Job: close the open side of a traction gear case, carry the far ends of two shafts, and hold the motor brake.

Datum: the joint face, z outward, with the wheel axis at y = 0 and y up.

- Case rim: 12 mm wide. Outside radius 94 mm round y = 0 and y = 93, and 69 mm round y = 183.75.
- Wheel shaft, y = 0: cup of a 30205 tapered bearing, 52 mm, its back at z = 19.25, behind it a selected shim of about 0.5 mm. About 5 kN radial at peak.
- Lay shaft, y = 93: ball bearing 6203, 40 x 12 mm, from z = 0. About 2 kN.
- Motor shaft, y = 183.75: 12 mm, passes out through a 12 x 22 x 7 seal. The brake seats at z = 12 with three M5 screws on a 50 mm radius; 7 N m.

Shaft positions must hold to 0.04 mm. The case holds gear oil up to y = 46 and must be filled, drained and vented from this side. We build 400 a year.

Three bosses of different height on an oil-tight lid suit a sand casting. At 400 a year a pattern pays, and iron gives the bearings stiff seats. The wall is 10 mm with 3° of draft, and the bosses taper so that they leave the sand.

The tapered bearing's bore is 19.75 mm deep: 19.25 to the cup's back plus the shim. Its boss rises to 26 mm, which leaves 5.25 mm of iron behind the relief. The ball bearing's boss stands 19 mm high. The motor's boss rises only 2 mm, to the brake seat, and its 22 mm bore goes right through for the seal.

Joint and bearing seats are machined in one set-up, and two 6 mm dowels place the cover on the case, so the shafts stay in line. Ten M6 screws follow the rim, with spot faces 2 mm deep on the cast skin. Anaerobic sealant closes the joint. The three M5 brake holes run right through into the case, so their screws are set in sealant too, or splashed oil would creep along the threads to the brake. Three M12 holes take the level and filling plug at y = 46, the drain at y = -68 and the breather at y = 132.

The model, in build123d:

```python
"""Gear cover."""

import math
from functools import cache
from build123d import *

CLEAR = {3: 3.4, 4: 4.5, 5: 5.5, 6: 6.6, 8: 9, 10: 11, 12: 13.5}  # ISO 273 clearance holes
SIDES = (1, -1)
DOWN = (0, 0, -1)
AFT = (-1, 0, 0)
LOW = (Align.CENTER, Align.CENTER, Align.MIN)
FAST_M = 1.5
FAST_TEETH = (19, 102)
SLOW_M = 2
SLOW_TEETH = (17, 76)
LAY_Y = SLOW_M * sum(SLOW_TEETH) / 2
MOTOR_Y = LAY_Y + FAST_M * sum(FAST_TEETH) / 2
CASE_R = 94
CASE_TOP_R = 69
CASE_WALL = 12
SPLIT = 100
DRAFT = 1.5
COVER_T = 10
BRAKE_SEAT = 112
SPOT_FACE = 2
FAST_ZS = (85, 98)
BRAKE_BOLTS = [(50 * math.cos(a), MOTOR_Y + 50 * math.sin(a)) for a in map(math.radians, (90, 210, 330))]
_bolt_r, _bolt_top_r = CASE_R - CASE_WALL / 2, CASE_TOP_R - CASE_WALL / 2
COVER_BOLTS = [(s * r * math.cos(math.radians(a)), y + r * math.sin(math.radians(a))) for s in SIDES for r, y, a in ((_bolt_r, 0, -65), (_bolt_r, 0, -10), (_bolt_r, LAY_Y, 0), (_bolt_top_r, MOTOR_Y, 17), (_bolt_top_r, MOTOR_Y, 68))]
COVER_DOWELS = [(_bolt_r - 1, 25), (1 - _bolt_r, 60)]
OIL_PLUGS = [(52, 46), (0, -68), (-58, 132)]  # filling and level, drain, breather
BEARINGS = {6203: (17, 40, 12), 6204: (20, 47, 14), 6305: (25, 62, 17), 30205: (25, 52, 16.25), 30207: (35, 72, 18.25)}  # ISO 15 and ISO 355
TAIL_SHIM = 0.5
SUPPORT_RING = (25.05, 34, 4)  # bore, outside and length: the tail cone's shoulder, clear of the lay gear
SUPPORT_Z = FAST_ZS[1] + 1
TAIL_Z = SUPPORT_Z + SUPPORT_RING[2]


def holes(points, d, plane=Plane.XY, depth=None):
    """Round holes square to a plane: through all, or blind from the plane down, with a flat bottom."""
    with Locations(*[Location(plane) * Pos(*p) for p in points]):
        if depth is None:
            Cylinder(d / 2, 5000, mode=Mode.SUBTRACT)
        else:
            Cylinder(d / 2, depth, align=(Align.CENTER, Align.CENTER, Align.MAX), mode=Mode.SUBTRACT)


def egg(inset):
    """Outline of the gear case round its three shafts."""
    low, top = CASE_R - inset, CASE_TOP_R - inset
    lean = math.asin((low - top) / (MOTOR_Y - LAY_Y))
    knee, neck = (low * math.cos(lean), LAY_Y + low * math.sin(lean)), (top * math.cos(lean), MOTOR_Y + top * math.sin(lean))
    with BuildSketch(mode=Mode.PRIVATE) as outline:
        with BuildLine():
            ThreePointArc((-low, 0), (0, -low), (low, 0))
            ThreePointArc(neck, (0, MOTOR_Y + top), (-neck[0], neck[1]))
            for s in SIDES:
                Line((s * low, 0), (s * low, LAY_Y))
                RadiusArc((s * low, LAY_Y), (s * knee[0], knee[1]), -s * low)
                Line((s * knee[0], knee[1]), (s * neck[0], neck[1]))
        make_face()
    return outline.sketch


def drafted(wide, narrow, z_wide, z_narrow):
    return Solid.make_loft([Pos(0, 0, z) * outline.face().outer_wire() for outline, z in ((wide, z_wide), (narrow, z_narrow))], ruled=True)


TAIL_SEAT = TAIL_Z - SPLIT + BEARINGS[30205][2] + TAIL_SHIM
COVER_BORES = [((0, 0), BEARINGS[30205][1] - 8, TAIL_SEAT + 1), ((0, 0), BEARINGS[30205][1], TAIL_SEAT), ((0, LAY_Y), BEARINGS[6203][1] - 6, 13.5), ((0, LAY_Y), BEARINGS[6203][1], 12.2), ((0, MOTOR_Y), 22, 12)]


def cover_casting(stock=0.0):
    """The gear cover as it leaves the sand, with stock on its joint and its brake seat."""
    slope = math.tan(math.radians(2 * DRAFT))
    with BuildPart(mode=Mode.PRIVATE) as cover:
        add(drafted(egg(-stock * slope), egg(COVER_T * slope), -stock, COVER_T))
        for y, r, high in ((0, 35, 16), (LAY_Y, 28, 9), (MOTOR_Y, 53, BRAKE_SEAT - SPLIT - COVER_T + stock)):
            with Locations((0, y, COVER_T)):
                Cone(r + 2, r + 2 - high * 0.25, high, align=LOW)
        fillet([e for e in cover.edges().filter_by(GeomType.CIRCLE) if abs(e.center().Z - COVER_T) < 0.01 and e.is_closed], 2.5)
    return cover.part


@cache
def make_gear_cover():
    joint = Plane((0, 0, 0), AFT, DOWN)
    with BuildPart() as cover:
        add(cover_casting())
        for centre, d, depth in COVER_BORES:
            holes([centre], d, joint, depth)
        holes(COVER_BOLTS, CLEAR[6])
        holes(COVER_BOLTS, 15, Plane.XY.offset(COVER_T + 5), 5 + SPOT_FACE)
        holes(COVER_DOWELS, 6)
        holes(BRAKE_BOLTS, 5)
        holes(OIL_PLUGS, 12)
        holes(OIL_PLUGS, 20, Plane.XY.offset(COVER_T + 5), 5 + SPOT_FACE)
    return cover.part


result = make_gear_cover()
```
